Bonding 24 magnets to a rotor by eye would spoil its smooth running. One of these pieces sets the angles of each row of six.

- Magnets: 48° arcs at a 60° pitch, from 50 to 56 mm radius, with a band wound tightly over them.
- The four rows stand at −3.75°, −1.25°, +1.25° and +3.75° to the shaft's keys.
- Shaft 70.06 mm, with two opposite keys 20 mm wide that reach a radius of 39.5 mm.
- It lies against a sleeve 100 mm across, in a 3 mm space.
- It carries no torque; it only has to hold the magnets in place until the glue sets.
- The fitters want as few different items as possible.
- 4,800 a year.

Accurate angles in a flat plate, with hardly any load, suit laser cutting from 3 mm mild steel. At 4,800 a year no press tool is needed.

Six teeth stand in the 12° gaps between the magnets. Their flanks follow the magnets' sides with 0.1 mm of play, and they stop at a radius of 54 mm, 2 mm below the band. Between the teeth the rim is 49.7 mm in radius, 0.3 mm under the sleeve's. The play in the bore lets the plate sit up to 0.18 mm off centre along the keys, so a rim only 0.1 mm under could stand 0.08 mm above the sleeve and lift a magnet off it. This one stays at least 0.1 mm under, and the magnets bear on the sleeve.

One shape serves all four rows. It has two pairs of key notches, one 1.25° off a pole's middle and the other 3.75° off. Turning the plate over changes the sign of either angle, which gives all four positions. The notches are 20.2 mm wide for the 20 mm keys, and the 70.4 mm bore slides over the shaft. The plate needs no grip of its own, as the sleeves trap it.

CAD program (FreeCAD, mm):

```python
"""Magnet locator."""

import math
import FreeCAD as App
import Part
from FreeCAD import Vector

SLOTS = 36
POLES, SLEEVES, MAGNET_ARC = 6, 4, 48
SKEW_STEP = 360 / SLOTS / SLEEVES
ROW_SKEWS = [SKEW_STEP * (k - (SLEEVES - 1) / 2) for k in range(SLEEVES)]
LOCATOR_T, LOCATOR_R, LOCATOR_PLAY = 3, 54, 0.1  # a toothed plate in each row sets its magnets
SLEEVE_R = 50
RIM_SUNK = 0.3  # more than the plate can sit off centre, so that the magnets bear on the sleeve
KEY_W = 20
KEYWAY_DEPTH = 4.9
SHAFT_BODY_D = 70

Z = Vector(0, 0, 1)


def polar(r, angle):
    return r * math.cos(math.radians(angle)), r * math.sin(math.radians(angle))


LOCATOR_NOTCHES = [-ROW_SKEWS[1], 2 * 360 / POLES - ROW_SKEWS[0]]  # from a pole's middle: one pair for the inner rows, one for the outer


def locator():
    """Its teeth stand between the magnets. Either pair of notches goes on the keys, either face first, which gives the four steps of the skew."""
    half_gap = (360 / POLES - MAGNET_ARC) / 2
    root, tip = [(x, y - LOCATOR_PLAY) for x, y in (polar(r, half_gap) for r in (SLEEVE_R - 1, LOCATOR_R))]
    corners = [(root[0], -root[1]), (tip[0], -tip[1]), tip, root]
    points = [Vector(x, y, 0) for x, y in corners]
    tooth = Part.Face(Part.makePolygon(points + points[:1])).extrude(Z * LOCATOR_T)
    tip_edges = [e for e in tooth.Edges if e.BoundBox.ZLength > LOCATOR_T / 2 and e.CenterOfMass.x > SLEEVE_R]
    tooth = tooth.makeFillet(1, tip_edges)

    plate = Part.makeCylinder(SLEEVE_R - RIM_SUNK, LOCATOR_T)
    plate = plate.multiFuse([tooth.rotated(Vector(), Z, k * 360 / POLES) for k in range(POLES)]).removeSplitter()
    plate = plate.rotated(Vector(), Z, 180 / POLES)

    plate = plate.cut(Part.makeCylinder(SHAFT_BODY_D / 2 + 2 * LOCATOR_PLAY, LOCATOR_T))
    length, width = SHAFT_BODY_D + 2 * KEYWAY_DEPTH, KEY_W + 2 * LOCATOR_PLAY
    for angle in LOCATOR_NOTCHES:
        notch = Part.makeBox(length, width, LOCATOR_T, Vector(-length / 2, -width / 2, 0))
        plate = plate.cut(notch.rotated(Vector(), Z, angle))
    return plate.removeSplitter()


result = locator()
Part.show(result)
```
